Two plano-convex lenses, each 10 mm across with a 1.5 mm edge, form a telescope's eyepiece and need one holder that slides into a tube of 12.4 mm bore and is trapped there between the tube's end, 14.2 mm across, and the eyecup's shoulder, 0.8 mm apart. From that shoulder as zero, the eye lens (convex radius 10.34 mm) has its flat face at 3 mm, the field lens (radius 15.51 mm) has its flat at 29 mm, and both flats face the eye. A press-fitted light stop, 9.25 mm across and 2.4 mm long, has its eye-side face at 26.2 mm, and each lens is clamped by a ring with an M10.5 × 0.35 thread and an 8.8 mm bore, which bears on the lens 3 mm inside the holder's end. Inside reflections must be low, every gram counts, and 1,500 are needed a year.

Lens spacing decides the shape, so every seat is a shoulder turned into one piece of C360 brass. The eye lens rests its convex face on the edge of the 8.4 mm bore, and the field lens rests its flat on a shoulder. That puts the flats 26 mm apart without spacers.

The stop's seat is bored 9.2 mm for the press fit. The way to it is 9.4 mm, so the stop slides freely until the last 2.4 mm.

The body is 12.2 mm across, which leaves 0.85 mm behind the lens threads. Between the seats it is waisted to 10 mm over 18 mm of length, saving about 6 g. A rim 14.3 mm across and 0.8 mm thick is what the eyecup traps. The whole tube is blackened against reflections.

CAD program (CadQuery, mm):

```python
"""Eyepiece tube. Its rim lies between the end of the tube that it slides into and the eyecup's shoulder.

Z = 0 is the field lens's end, and z rises towards the eye: the shoulder, the brief's zero, is at z = EYEPIECE_L, 33.69.
"""

import math
import cadquery as cq

BREAK = 0.2
SEAT_RELIEF_W = 0.9  # between a thread and the lens seat behind it
TUBE_WALL = 1.3  # of the tube that it slides into, which is SMALL_D across
GAP = 0.1  # on the diameter, round a lens in its seat
GUIDE_PLAY = 0.2  # on the diameter, in the tube that it slides into
SMALL_D = 15
LENS_D, LENS_EDGE, F30_R, F20_R = 10, 1.5, 15.51, 10.34
EYEPIECE_SPACING = 26
FIELD_STOP_AT = 2.8
STOP_L = 2.4
STOP_BORE, STOP_WAY = 9.2, 9.4  # a stop's seat, and the free bore that leads to it past the lens seat
LENS_TUBE_BORE, WAIST_D, WAIST_MARGIN = 8.4, 10, 1.5
LENS_CELL_THREAD = 10.5
LENS_CELL_BORE = 8.8
LENS_DEPTH = 3
LENS_TAPPED_L = 2.9
EYEPIECE_RIM_D = 14.3
EYEPIECE_RIM_T = 0.8
SMALL_BORE = SMALL_D - 2 * TUBE_WALL
LENS_TUBE_D = SMALL_BORE - GUIDE_PLAY


def sag(radius, d):
    """How far a lens face of that radius has fallen back at diameter d."""
    return radius - math.copysign(math.sqrt(radius**2 - d**2 / 4), radius)


def seat_depth(radius, d):
    """From a lens tube's end to a lens's seat, where its convex face bears on an edge of diameter d."""
    return LENS_DEPTH + LENS_EDGE + sag(radius, LENS_D) - sag(radius, d)


FIELD_SEAT, EYE_SEAT = seat_depth(F30_R, LENS_CELL_BORE), seat_depth(F20_R, LENS_TUBE_BORE)
EYEPIECE_L = FIELD_SEAT + EYEPIECE_SPACING + LENS_DEPTH
FIELD_SHOULDER = FIELD_SEAT + FIELD_STOP_AT
EYEPIECE_WAIST = (FIELD_SHOULDER + WAIST_MARGIN, EYEPIECE_L - EYE_SEAT - WAIST_MARGIN)


def boss(d, z0, z1):
    return cq.Workplane("XY", origin=(0, 0, z0)).circle(d / 2).extrude(z1 - z0)


def waist(z0, z1):
    """Lightens a lens tube between two heights."""
    return boss(LENS_TUBE_D, z0, z1).cut(boss(WAIST_D, z0, z1))


def lens_seat(end, way, depth):
    """Thread and seat for a 10 mm lens in a tube's end; way points into the tube."""
    seat = boss(LENS_D + GAP, end, end + way * depth)
    return seat.union(boss(LENS_CELL_THREAD, end, end + way * (LENS_TAPPED_L + SEAT_RELIEF_W)))


def stop_seat(shoulder, way, end):
    """A stop's seat on its shoulder and the free bore from there to the tube's end; way points to that end."""
    return boss(STOP_BORE, shoulder, end).union(boss(STOP_WAY, shoulder + way * STOP_L, end))


rim = EYEPIECE_L - EYEPIECE_RIM_T
eyepiece = (
    boss(LENS_TUBE_D, 0, EYEPIECE_L)
    .faces("<Z")
    .edges()
    .chamfer(BREAK)
    .cut(waist(*EYEPIECE_WAIST))
    .union(boss(EYEPIECE_RIM_D, rim, EYEPIECE_L))
    .cut(boss(LENS_TUBE_BORE, 0, EYEPIECE_L))
    .cut(stop_seat(FIELD_SHOULDER, -1, 0))
    .cut(lens_seat(0, 1, FIELD_SEAT))
    .cut(lens_seat(EYEPIECE_L, -1, EYE_SEAT))
)

result = eyepiece
```
